- Closes the top of a guide tube, seats the spring that throws an impact body, and centres a catch.
- Datum: the tube's top end face.
- Tube: bore 7.00 mm; its end face reaches out to 8.4 mm.
- A surrounding M9 x 0.5 nut thread runs 0.4 mm past the tube's end.
- Spring: 0.5 mm wire, 6.5 mm outside, seated 5 mm below the datum. It pushes with 1.45 N, and must hang there by itself when its lower end is free.
- Catch: 4 mm shank on the axis, with a 5.5 mm flange whose underside sits 1 mm above the datum. A cap clamps it from above.
- A hard press can send 100 N through the clamped stack.
- Runs dry. Needed: 1,200 a year.

Everything here is round and on one axis, so the bush is turned. Free-cutting brass suits small, accurate diameters, and the loads are low.

A body of 6.95 mm drops into the tube and reaches 5 mm down to the spring's seat. Below it a spigot of 5.8 mm enters the spring, whose inside is 5.5 mm. The 0.3 mm of interference makes the top coil grip, so the spring stays up when the body flies on without it. The spigot is 1.5 mm long, with a chamfer to start the coil.

The flange is 1 mm thick, as the catch's height requires, and 8.4 mm across, which covers the tube's end yet passes the nut's thread. At 100 N it bears on the tube with about 6 MPa. The through bore of 4.1 mm centres the 4 mm shank with 0.05 mm a side.

The model, in FreeCAD:

```python
"""Head bush, upright. z = 0 is the spring's seat; the tube's top end face, the datum, is at z = 5."""

import FreeCAD as App
import Part
from FreeCAD import Vector

BREAK = 0.3  # usual edge break
PLAY = 0.05
BORE = 7
TUBE_TOP = 73
BODY_L = 21.8
FLIGHT = 8
THROW = 16
COCKED = FLIGHT + THROW
BUSH_FLANGE_D, BUSH_BORE, SEAT_Z, SPIGOT_L, RIM_T = 8.4, 4.1, 68, 1.5, 1
IMPACT_FIT = SEAT_Z - COCKED - BODY_L
IMPACT_SPRING = (0.5, 6.5, 28, IMPACT_FIT, IMPACT_FIT + THROW)  # 0.09 N/mm, sorted by load: 2.05 m/s straight down
SPIGOT_D = IMPACT_SPRING[1] - 2 * IMPACT_SPRING[0] + 0.3  # the top coil grips it


def section(*corners):
    """The half section of a round piece, from corners (diameter, z)."""
    points = [Vector(d / 2, 0, z) for d, z in corners]
    return Part.Face(Part.makePolygon(points + points[:1]))


def rims(piece, *circles):
    """The round edges at (diameter, z)."""
    edges = [e for e in piece.Edges if isinstance(e.Curve, Part.Circle)]
    return [e for e in edges for d, z in circles if abs(2 * e.Curve.Radius - d) + abs(e.Curve.Center.z - z) < 0.001]


flange = TUBE_TOP - SEAT_Z
bush = section((BUSH_BORE, -SPIGOT_L), (SPIGOT_D, -SPIGOT_L), (SPIGOT_D, 0), (BORE - PLAY, 0), (BORE - PLAY, flange),
               (BUSH_FLANGE_D, flange), (BUSH_FLANGE_D, flange + RIM_T), (BUSH_BORE, flange + RIM_T))
bush = bush.revolve(Vector(0, 0, 0), Vector(0, 0, 1), 360)
bush = bush.makeChamfer(BREAK, rims(bush, (SPIGOT_D, -SPIGOT_L)))

result = bush
Part.show(result)
```
